A two-part vehicle chassis bends a few degrees at ramps, and this pin joins its halves. Each vehicle takes four: two are the hinge, and two are stops that meet the side of a wide hole at one end of the hinge's travel. That makes 800 a year.

Measure from the fork's outer face. The fork is cast aluminium with a reamed 25 mm bore. Its outer wall is 25 mm thick, then comes a 30 mm slot, then a 20 mm inner wall. In the slot sits a lug with lined bushes of 25 mm bore, which swings 4° either way under up to 4 kN across the pin. A steel plate is bolted over the outer face afterwards and has a pocket 34 mm across and 4.2 mm deep over each bore. Fitters push the pin in by hand from outside. Indoor use, no greasing.

The bushes need a hard, smooth shaft, so the pin is 42CrMo4, turned, induction-hardened and ground.

The shank is 24.96 mm, which slides into the 25 mm bores by hand. It is 75 mm long, so it fills both walls and ends flush with the inner one. At 4 kN in the middle of the 30 mm slot, bending is 4,000 × 30 / 4 / 1,527 = 20 MPa, so strength doesn't decide the size.

A head 32 mm across and 4 mm thick lies in the bolted plate's pocket with 0.2 mm to spare. The plate therefore keeps the pin in, with no clip or thread. The tail has a 1 mm chamfer to find the bushes, and a centre hole to support it for grinding.

A grinding wheel can't finish a sharp corner between shank and head, and what it leaves there can hold the head off the fork by more than the 0.2 mm to spare. So the wheel runs out into a groove under the head, 2 mm wide and, once the shank is ground, 0.3 mm deep. It is turned before hardening. It lies in the fork's outer wall, where 23 of the 25 mm still hold the pin, and stays clear of the bushes.

The part in FreeCAD (millimetres):

```python
"""Hinge pin."""

import math

import FreeCAD as App
import Part
from FreeCAD import Vector

PLAY = 0.04  # taken off the shank's diameter
LEAD = 0.5  # chamfer on the head's outer edge
RELIEF_W, RELIEF_T = 2, 0.3  # groove under the head, turned before hardening, where the grinding wheel runs out
SEAT_Y = 315
HINGE_D = 25
FORK_IN = 240


def turned(points):
    """Returns the body of revolution of (radius, height) points."""
    corners = [Vector(r, 0, z) for r, z in points]
    face = Part.Face(Part.makePolygon(corners + corners[:1]))
    return face.revolve(Vector(0, 0, 0), Vector(0, 0, 1), 360)


def pin_profile(d, length, head, head_t):
    """(radius, height) of a headed pin whose head sits on z = 0."""
    r = (d - PLAY) / 2
    return [
        (0, -length),
        (r - 1, -length),
        (r, 1 - length),
        (r, -RELIEF_W),
        (r - RELIEF_T, -RELIEF_W),
        (r - RELIEF_T, 0),
        (head / 2, 0),
        (head / 2, head_t - LEAD),
        (head / 2 - LEAD, head_t),
        (0, head_t),
    ]


HINGE_PIN_L, HINGE_HEAD, HINGE_HEAD_T, CENTRE_HOLE = SEAT_Y - FORK_IN, 32, 4, 3.5

pin = turned(pin_profile(HINGE_D, HINGE_PIN_L, HINGE_HEAD, HINGE_HEAD_T))
centre = Part.makeCone(CENTRE_HOLE * math.tan(math.radians(30)), 0, CENTRE_HOLE, Vector(0, 0, -HINGE_PIN_L))

result = pin.cut(centre)
Part.show(result)
```
